House a small video camera that a child slides onto the battery door under a toy quadcopter.

Datum: centre of the case's open front rim; y runs back along the lens axis, z up, mm. The circuit board is 17.6 wide, 39.3 long and 0.8 thick, its top at z 0. A card holder 12.4 wide stands 1.6 high at its tail and overhangs it to 41.6 back, and an 11 wide card must come out behind, 42 back. A nose piece closes the front with 1.4 screws at (8.7, 4.3) and (-8.7, -4.3). Three 0.55 wires leave on the +x side at the rim.

The lens looks 13° down from the door, whose underside is 16.4 above the datum, square to the door. The door is 1 thick. Along it, from the datum, its two 5.96 slots hold at 10.2 to 14.2 and 31.2 to 35.2. Their 9.4 wide entries lie just ahead. A 0.55 detent stops at 26.7. Yearly: 50,000.

Two shapes pull the mould in different directions: a deep box and a rail with undercut studs. I part the mould left and right, which forms the rail, and let a slide form the inside and leave toward the lens. The case is then one piece of polypropylene with a 0.8 wall.

It tapers from 24.6 wide and 16.4 high at the rim to about 20 by 9 at the tail, following the board and letting the slide draw. Two corner blocks inside take the nose's screws. The slide cannot hollow them from behind, and solid they would be up to 4 thick, five times the wall, so the outside would sink there and the case might bow. So the mould's left and right halves hollow each block from its outer side, from 1 behind the rim to the tail, or below to 5 short of it, where the floor has risen to the block. They leave walls of 0.8 toward the inside and of 1 round and behind the screw's hole, which is 8 deep. A slot in the tail passes the card, and a notch in the rim lets the wires out once the nose closes it.

On the roof stand two studs with heads 9 wide and 0.9 thick on necks 6 wide. Heads and seats pinch the door lightly, so the picture does not shake. The rear seat reaches forward to the detent, which holds it home. A web 1 thick joins the studs, and the posts' heights set the 13° tilt.

The part in FreeCAD (millimetres):

```python
"""Camera case. Its origin is the datum. The rail is first drawn square to the door, from an origin 22.2 behind the datum, along the door, and 35 above it, square to the door."""

import math
import FreeCAD as App
import Part
from FreeCAD import Vector

X, Y, Z = Vector(1, 0, 0), Vector(0, 1, 0), Vector(0, 0, 1)

draft = 0.6
play = 0.1  # on each side of a loose seat
grip = 0.02  # on each side of a press fit
lead_in = 0.3  # chamfer of bores and pegs
small_pilot = 1.1
belly_z = -18.6
door_t = 1
camera_tilt = 13
camera_at = App.Placement(Vector(0, -22.2, -35), App.Rotation(X, camera_tilt))
case_l, case_front, case_rear = 42, (24.6, -8.2, 8.2, 5.4), (20, -3, 6, 3)  # width, bottom, top, corner radius
case_wall = 0.8
case_seam_z = 0.6
case_seam_w = 0.6
case_seam_deep = 0.15
nose_screw_x = 8.7
nose_screw_z = 4.3
lead_y = 1.2
lead_z = 1.9
stud_ys = (-12, 9)
stud_l = 4
stud_neck = 6
stud_w = 9
stud_t = 0.9
stud_draft = 0.55
tongue_y1 = 4.5


def lean(height, angle=draft):
    return abs(height) * math.tan(math.radians(angle))


def outline(points):
    return Part.makePolygon(points + points[:1])


def pin(d, z0, z1, x=0, y=0):
    """A post or hole that is d across at z1 and grows toward its root at z0."""
    return Part.makeCone(d / 2 + lean(z1 - z0), d / 2, abs(z1 - z0), Vector(x, y, z0), Vector(0, 0, z1 - z0))


def slab(x0, x1, y0, y1, z0, z1, angle=draft):
    """A rib or pocket that has these sides at z1 and grows toward its root at z0."""
    (x0, x1), (y0, y1) = sorted((x0, x1)), sorted((y0, y1))
    if not angle:
        return Part.makeBox(x1 - x0, y1 - y0, abs(z1 - z0), Vector(x0, y0, min(z0, z1)))
    ends = []
    for z, e in ((z0, lean(z1 - z0, angle)), (z1, 0)):
        ends.append(outline([Vector(x0 - e, y0 - e, z), Vector(x1 + e, y0 - e, z), Vector(x1 + e, y1 + e, z), Vector(x0 - e, y1 + e, z)]))
    return Part.makeLoft(ends, True, True)


def block(x, y, length, width, z0, z1):
    return slab(x - length / 2, x + length / 2, y - width / 2, y + width / 2, z0, z1, 0)


def case_section(y, grow=0.0):
    """The camera across its axis; top and bottom are slightly roofed, as the draft."""
    w, z0, z1, r = (a + (b - a) * y / case_l for a, b in zip(case_front, case_rear))
    half, z0, z1, r, roof = w / 2 + grow, z0 - grow, z1 + grow, r + grow, lean(w / 2, 1.5)
    points = [Vector(x, y, z) for x, z in ((0, z0), (half, z0 + roof), (half, z1 - roof), (0, z1), (-half, z1 - roof), (-half, z0 + roof))]
    edges, last = [], points[0]
    for i in range(1, 7):
        corner = points[i % 6]
        if i % 3 == 0:  # the ridges stay sharp
            edges.append(Part.LineSegment(last, corner).toShape())
            last = corner
            continue
        a = (points[i - 1] - corner).normalize()
        b = (points[(i + 1) % 6] - corner).normalize()
        angle = a.getAngle(b) / 2
        start, end = corner + a * (r / math.tan(angle)), corner + b * (r / math.tan(angle))
        middle = corner + (a + b).normalize() * (r / math.sin(angle) - r)
        edges.append(Part.LineSegment(last, start).toShape())
        edges.append(Part.Arc(start, middle, end).toShape())
        last = end
    return Part.Wire(edges)


def case_tail(grow):
    y = case_l + grow
    plan = [(-15, -3), (15, -3), (15, y - 6), (7, y - 0.4), (0, y), (-7, y - 0.4), (-15, y - 6)]
    return Part.Face(outline([Vector(px, py, -12) for px, py in plan])).extrude(Vector(0, 0, 24))


def along_lens(shape):
    """Lays a body that was built along z along the camera's axis: its z becomes y."""
    return shape.rotated(Vector(0, 0, 0), X, -90)


def case_room():
    """The inside of the camera case with its card slot, as the mould's slide forms it."""
    room = Part.makeLoft([case_section(-1, -case_wall), case_section(case_l, -case_wall)], True, True)
    room = room.common(case_tail(-case_wall))
    for s in (-1, 1):
        corner = slab(s * (nose_screw_x - 1.4), s * 13, -s * 9, s * (1.4 - nose_screw_z), case_l, -2)
        room = room.cut(along_lens(corner.cut(pin(small_pilot - 0.15, -2, 8, s * nose_screw_x, -s * nose_screw_z))))
    return room.fuse(along_lens(slab(-6.3, 6.3, -1.7, 0.1, case_l - 2, case_l + 0.5, 0)))  # for a micro SD card, 11 wide


def screw_hollows():
    """The hollows outside the nose's screw blocks, as the mould's left and right halves form them."""
    boss = 1.4 - case_wall + small_pilot / 2 + 1  # leaves 1 round the screw's hole
    hollow = slab(-6, 0, 0, case_l, 6, 0, 2 * draft).cut(slab(-boss, 1, -2, 8, -1, boss, 2 * draft))
    turn = App.Rotation(X, -draft) * App.Rotation(Z, draft) * App.Rotation(Y, 90)  # opens sideways, and follows the blocks' draft
    place = App.Placement(Vector(nose_screw_x - 1.4 + case_wall, 1, nose_screw_z - 1.4 + case_wall), turn)
    hollow = hollow.transformed(place.toMatrix())
    return [hollow, hollow.rotated(Vector(0, 0, 0), Y, 180)]


def stud_section(profile, x):
    """An anticlockwise profile of (y, z) points at x, drawn in by the studs' draft."""
    points = [Vector(x, y, z) for y, z in profile]
    moved = []
    for before, corner, after in zip(points[-1:] + points[:-1], points, points[1:] + points[:1]):
        a, b = (corner - before).normalize(), (after - corner).normalize()
        moved.append(corner + X.cross(a + b) * (lean(x, stud_draft) / (1 + a.dot(b))))
    return outline(moved)


roof = camera_at * App.Placement(Vector(0, 0, case_front[2] - 0.5), App.Rotation(X, math.degrees(math.atan2(case_rear[2] - case_front[2], case_l))))
pinch = grip + lean(stud_neck / 2, stud_draft)
(front, rear), seat_z, head_z = stud_ys, belly_z + pinch, belly_z + door_t - pinch

# two studs, whose heads and seats pinch the door, on posts joined by a web
rail_parts = []
for y, seat_y in ((front, front), (rear, tongue_y1)):
    end = y + stud_l
    head = [(y, head_z), (end - 1.2, head_z), (end, head_z + lead_in), (end, head_z + stud_t), (y, head_z + stud_t)]
    seat = [(seat_y, seat_z), (seat_y, seat_z - stud_t), (y + 1, seat_z - stud_t), (y + 1, -30), (y + 2, -30), (y + 2, seat_z - stud_t), (end, seat_z - stud_t), (end, seat_z)]
    for profile in (head, seat):
        rail_parts.append(Part.makeLoft([stud_section(profile, x) for x in (-stud_w / 2, 0, stud_w / 2)], True, True))
    rail_parts.append(slab(-stud_neck / 2, stud_neck / 2, y + play, y + stud_l - play, seat_z - 0.1, head_z + lead_in + 0.1, 0))
rail_parts.append(slab(-0.5, 0.5, front + play, rear + stud_l - play, -30, seat_z - stud_t + 0.1, 0))
above_roof = Part.makeBox(40, 60, 30, Vector(-20, 0, 0)).transformed(roof.toMatrix())
rail = rail_parts[0].multiFuse(rail_parts[1:]).common(above_roof)

# along both sides
seams = []
for s in (-1, 1):
    plan = [(case_front[0] / 2 - case_seam_deep, 0), (15, 0), (15, case_l), (case_rear[0] / 2 - case_seam_deep, case_l)]
    face = Part.Face(outline([Vector(s * x, y, case_seam_z - case_seam_w / 2) for x, y in plan]))
    seams.append(face.extrude(Vector(0, 0, case_seam_w)))

case = Part.makeLoft([case_section(0), case_section(case_l + 0.5)], True, True)
case = case.common(case_tail(0))
case = case.fuse(rail.transformed(camera_at.inverse().toMatrix()))
for hollow in [case_room(), *seams, *screw_hollows()]:
    case = case.cut(hollow)
case = case.cut(block(case_front[0] / 2, lead_y - 0.5, 3, 2 * lead_y + 1, lead_z - 0.4, lead_z + 0.4))  # notch for the lead, shut by the nose

result = case.removeSplitter()
Part.show(result)
```
